- Shows a robot's state from behind: one even band of light across its back.
- Light comes from a row of side-view LEDs on a circuit board just inside. The board's rear edge is straight at y −289 between x ±166, then runs to (±205, −250). Datum: the board's top face; x from the centreline, y forward from mid-body, in mm.
- Two posts under the board have M5 threads at (±135, −281) and can hold board and strip together.
- The panel below ends 3.6 mm under the datum; the cover above begins 6.4 mm over it. From y −225 forward the cover's edge rises, to about 16 mm over the datum at y −211, where a handle post hides the corner. The outer face runs flush with the panel below: y −307 in the middle, about 222 to each side at y −211, 4 mm behind the side panels. The cover above overhangs it by about 1 mm in the middle and 3 mm at the sides.
- No load but knocks. Indoors.
- 2,000 a year.

The slot between the neighbours is 10 mm high, and the band must fill it without a visible frame. Diffusing polycarbonate spreads the separate LEDs into one line and stands knocks. It is injection moulded, as the strip curves round the whole back.

The wall is 3 mm thick and 9.6 mm high at the rear, which leaves 0.2 mm above and below. Toward its ends the strip narrows by 0.7 mm on each edge. That is the draft it needs to leave the mould to the rear. Over the last 14 mm at each end the strip doesn't fill the slot: the cover's rising edge leaves a gap above it, up to about 10 mm high, which the handle post hides.

Two tabs reach forward from the wall and lie on the board, so one screw at each post holds both and keeps the LEDs at the right height. The 8.5 mm eyes are drilled in a jig, as they lie across the draw. They take low-head shoulder screws with a nylon patch: shoulder 8 × 2.5 mm, thread M5 × 6, head 13 mm. The shoulder clamps the board, and the head keeps the tab down with about 0.1 mm of play. A plain M5 head is too small for the eye.

Each tab covers 24.5 mm of the board's rear edge, and no LED fits on top there: a row on top alone would leave the band dim at both tabs. So the board's designer is asked to put the LEDs between x 122 and 148 on each side on the underside of the 1.6 mm board, from where they shine in under the tab. The underside lies 1.8 mm above the strip's lower edge, so these LEDs may be up to 1.8 mm high. Whether the line is even there must be seen on a lit sample.

A small lug inside the lower edge takes the gate on its underside, so no gate mark shows on the lit face.

CAD program (FreeCAD, mm):

```python
"""Light strip. x and y are as in the brief; z is measured from the floor, so the brief's datum, the board's top face, lies at z = 678.6."""

import math

import FreeCAD as App
import Part
from FreeCAD import Vector

WALL = 3
FAR = 1000
HULL_BACK = -207
TAIL_ROWS = [(370, 229, -325), (540, 225, -318), (710, 221, -304)]  # z, half width, tail
TAIL_MID, TAIL_FULL, TAIL_EDGE = -185, 0.55, HULL_BACK - 4
STRIP_Z = 675
LEDGE_Z = 685
TAB_W = 24
TAB_T = 2.4
TAB_DRAFT = 0.55
EYE_D = 8.5
EYE_LIP = 11
STRIP_SEAT = STRIP_Z + 3.6
STRIP_TABS = [(s * 135, -281, STRIP_SEAT) for s in (1, -1)]
STRIP_LUG = [(9, -311), (4, -299)]  # half width, y: the light strip is gated on this lug, behind the rear panel


def tan(degrees):
    return math.tan(math.radians(degrees))


def both(points):
    """An outline that is symmetric about its second axis, from its right half."""
    return [*points, *[(-p[0], *p[1:]) for p in reversed(points) if p[0]]]


def prism(points, way):
    return Part.Face(Part.makePolygon([*points, points[0]])).extrude(way)


def quadrant(z, half, mid, end, full):
    """A quarter of a plan from the flank to the nose or tail; full runs from 0, an ellipse, to 1, nearly square."""
    a, b, c = 0.33 + 0.57 * full, 0.63 + 0.37 * full, 0.87 + 0.13 * full
    curve = Part.BezierCurve()
    curve.setPoles([Vector(half * u, mid + (end - mid) * v, z) for u, v in ((1, 0), (1, a), (c, b), (b, c), (a, 1), (0, 1))])
    return curve.toShape()


def tail_plan(z, half, tail, full):
    front = Part.LineSegment(Vector(-half, TAIL_MID, z), Vector(half, TAIL_MID, z)).toShape()
    return Part.Wire([quadrant(z, half, TAIL_MID, tail, full), quadrant(z, -half, TAIL_MID, tail, full), front])


def tail(under):
    return Part.makeLoft([tail_plan(z, half - under, y + under, TAIL_FULL) for z, half, y in TAIL_ROWS], True, False)


def tab_plane(place):
    """On a tab's seat; z points away from the frame."""
    return App.Placement(Vector(*place), App.Rotation(Vector(0, 0, 1), -90))


def tabs(places, within):
    """Tabs on the inside of a cover that is drawn off along -y."""
    root, tip = TAB_W / 2 + 1, TAB_W / 2
    whole = prism([Vector(x, y, -2) for x, y in ((70, root), (-EYE_LIP, tip), (-EYE_LIP, -tip), (70, -root))], Vector(0, 0, 7))
    corners = [e for e in whole.Edges if abs(e.CenterOfMass.x + EYE_LIP) < 0.01 and abs(e.CenterOfMass.y) > 1]
    whole = whole.makeFillet(8, corners)
    lean = tan(TAB_DRAFT)
    profile = [(-12, 23 * lean), (71, -60 * lean), (71, TAB_T + 71 * lean), (-12, TAB_T - 12 * lean)]
    wedge = prism([Vector(x, -20, z) for x, z in profile], Vector(0, 40, 0))
    tab = whole.common(wedge)
    return [tab.transformed(tab_plane(place).toMatrix()).common(within) for place in places]


def strip_field():
    low, high = STRIP_Z + 0.2, LEDGE_Z - 0.2
    profile = [(-FAR, low), (-285, low), (TAIL_EDGE, low + 0.7), (TAIL_EDGE, high - 0.7), (-285, high), (-FAR, high)]
    return prism([Vector(-FAR, y, z) for y, z in profile], Vector(2 * FAR, 0, 0))


def strip_lug():
    (_, root), (_, tip) = STRIP_LUG
    plan = prism([Vector(x, y, 0) for x, y in both(STRIP_LUG)], Vector(0, 0, FAR))
    side = [(root, 0), (tip, 0), (tip, STRIP_Z + TAB_T), (root, STRIP_Z + WALL)]
    return plan.common(prism([Vector(-20, y, z) for y, z in side], Vector(40, 0, 0)))


def strip_moulding():
    field = strip_field()
    strip = tail(0).common(field).cut(tail(WALL))
    lug = strip_lug().common(field).common(tail(WALL / 3))
    return strip.multiFuse([*tabs(STRIP_TABS, tail(WALL / 2)), lug]).removeSplitter()


cover = strip_moulding()
for place in STRIP_TABS:
    cover = cover.cut(Part.makeCylinder(EYE_D / 2, TAB_T + 2, Vector(*place) - Vector(0, 0, 1)))

result = cover
Part.show(result)
```
